- Needed: the shaft that carries one driven wheel of a 17 kg robotic mower and couples it to its gearbox. 40,000 a year.
- Distances run outward from the inner face of the inner bearing.
- Gearbox shaft: 12 mm, from -18 to -5, with a 4 mm wide key from -15 to -5 that stands 1.5 mm proud. Room round it: 36 mm across.
- Bearings 6001 (12 x 28 x 8) at 0 to 8 and 20 to 28, with a spacer between. Their inner rings are 17.1 mm outside.
- A steel hub sleeve with a 12.1 mm bore follows from 28 to 64, then a 2.5 mm washer and an M10 lock nut 11.4 mm high, which clamps the whole stack.
- A 5 mm cross pin at 43 drives the wheel, whose middle is at 52.
- Loads: 334 N across at the wheel's middle (a kerb drop), 14 N m peak.
- Wet grass and fertiliser.

Wet grass calls for stainless, and a stepped shaft with a bore and a thread calls for turning; 303 cuts freely. The keyway is milled and the pin's hole drilled and reamed afterwards.

The inner end is a 22 mm coupling with a 12 mm bore, 12 mm deep. The keyway is a 4 mm slot right through its wall, open at the end, so it slides over the key and needs no broaching. A 16.5 mm shoulder follows; it presses on the bearing's inner ring only.

The shank is 12 mm, and weakest at the cross hole. The kerb load bends it there with 334 × 9 / 50 = 60 MPa, and peak torque adds 14,000 / 200 = 70 MPa of shear: about 135 MPa together, under this steel's yield of some 200. The nut's pull comes on top, so its tightening torque must be limited.

The shank ends at 63, 1 mm inside the hub sleeve, so the nut clamps the stack and never the step. The M10 thread runs on for 17 mm, past the nut.

The model, in build123d:

```python
"""Axle. z runs outward from the mower's centre line; the inner face of the inner bearing, the brief's zero, is at BEARING_X = 166."""

from build123d import *

WHEEL_X = 218
HUB_HALF = 12
DRIVE_PIN_Z = -9
DRIVE_PIN_D = 5
AXLE_D = 12
COUPLING_D = 22
SHOULDER_6001 = 16.5
GEAR_SHAFT_D = 12
KEY_W = 4
KEYWAY_L = 13.5
KEYWAY_FLOOR = 5.3
GEARBOX_X = 148
BEARING_X = 166


def turned(*profile):
    """A solid of revolution about z, from points (r, z)."""
    return Solid.revolve(Face(Wire.make_polygon([(r, 0, z) for r, z in profile])), 360, Axis.Z)


def rod(d, z0, z1, at=(0, 0)):
    return Solid.make_cylinder(d / 2, abs(z1 - z0), Plane((*at, min(z0, z1))))


def cut(*solids):
    add(list(solids), mode=Mode.SUBTRACT, clean=False)


def join(*solids):
    add(list(solids), clean=False)


def facing(origin, way, across=None):
    """A place whose z axis points along way."""
    return Plane(origin, x_dir=across or ((0, 1, 0) if way[0] else (1, 0, 0)), z_dir=way).location


AXLE_FROM, COUPLING_TO, AXLE_STEP, AXLE_END, AXLE_BORE_L = GEARBOX_X + 2, BEARING_X - 2, WHEEL_X + HUB_HALF - 1, WHEEL_X + 28, 12

r = AXLE_D / 2
with BuildPart() as axle:
    join(turned((0, AXLE_FROM), (COUPLING_D / 2 - 0.5, AXLE_FROM), (COUPLING_D / 2, AXLE_FROM + 0.5), (COUPLING_D / 2, COUPLING_TO), (SHOULDER_6001 / 2, COUPLING_TO),
                (SHOULDER_6001 / 2, BEARING_X), (r, BEARING_X), (r, AXLE_STEP - 0.6), (r - 0.6, AXLE_STEP), (5, AXLE_STEP), (5, AXLE_END - 1), (4, AXLE_END), (0, AXLE_END)))
    cut(rod(GEAR_SHAFT_D, AXLE_FROM - 1, AXLE_FROM + AXLE_BORE_L), facing((0, 0, WHEEL_X + DRIVE_PIN_Z), (0, 1, 0)) * rod(DRIVE_PIN_D, -10, 10))
    with BuildSketch(Plane.ZX.offset(KEYWAY_FLOOR)):
        with Locations((AXLE_FROM, 0)):
            SlotOverall(2 * KEYWAY_L, KEY_W)
    extrude(amount=COUPLING_D / 2, mode=Mode.SUBTRACT)

result = axle.part
```
